Design the foot of a test-tube rack that is lowered into the glass chamber of a vacuum manifold. It carries two posts, on which the shelves hang. Positions are from the centre of the chamber's floor.

- Floor: flat over 261 x 59 mm, with a 5 mm radius rising to the walls beyond.
- Posts: 9.5 mm in diameter, at 77 mm to left and right on the long centre line. Their feet stand 9.5 mm above the glass, which sets the tubes' height under the needles. Each foot is tapped M4, 12.5 mm deep.
- A fitting in the middle of the front wall must be passed on the way down. Its nut is 31 mm in diameter, centred 27 mm up. A 6 mm suction tube behind the nut runs down to 2 mm above the floor and reaches to 6.3 mm in front of the centre line.
- The rack with 24 tubes of 10 x 75 mm weighs about 5.5 N, and is lifted by its posts.
- Nothing hard may scratch the glass.
- It stands in waste water, methanol, ethanol and acetonitrile, at 5 to 40 °C.
- Quantity: 1,000 a year.

This is a flat foot that must hold two posts upright and get past the wall fitting. Polypropylene stands the waste and is soft against glass. At 1,000 a year a plate milled from sheet needs no mould.

The plate is 258 x 58 mm, so it sits on the flat of the floor and not on the radius round it. It is 9.5 mm thick, which puts the posts at their height.

A notch in the front edge, 50 mm wide and 30 deep, lets the plate down past the fitting. It leaves 9.5 mm at each side of the nut and about 7 mm behind the suction tube. A strip 28 mm wide still joins the two halves. All corners have a 6 mm radius, which an ordinary end mill can cut.

Each post takes a countersunk M4 x 20 screw from below, through a 4.5 mm hole. The countersink is wide enough to sink the head 0.5 mm, so steel never touches the glass. The screw then reaches 20.5 - 9.5 = 11 mm into the post, within its 12.5 mm of thread.

The model, in CadQuery:

```python
"""Rack base."""

import cadquery as cq

RACK_L, RACK_W, RACK_T, RACK_R = 258, 58, 9.5, 6
NOTCH_W, NOTCH_DEPTH = 50, 30  # passes the wall nut and the siphon
POST_X = 77
POSTS = [(-POST_X, 0), (POST_X, 0)]
SCREW_HEAD = 8.96
SCREW_HOLE = 4.5
SCREW_SUNK = 0.5

notch = (
    cq.Workplane("XY")
    .center(0, -RACK_W / 2)
    .rect(NOTCH_W, 2 * NOTCH_DEPTH)
    .extrude(RACK_T)
)

plate = (
    cq.Workplane("XY")
    .rect(RACK_L, RACK_W)
    .extrude(RACK_T)
    .cut(notch)
    .edges("|Z")
    .fillet(RACK_R)
)

result = (
    plate.faces("<Z")
    .workplane(origin=(0, 0, 0))
    .pushPoints(POSTS)
    .cskHole(SCREW_HOLE, SCREW_HEAD + 2 * SCREW_SUNK, 90)
)
```
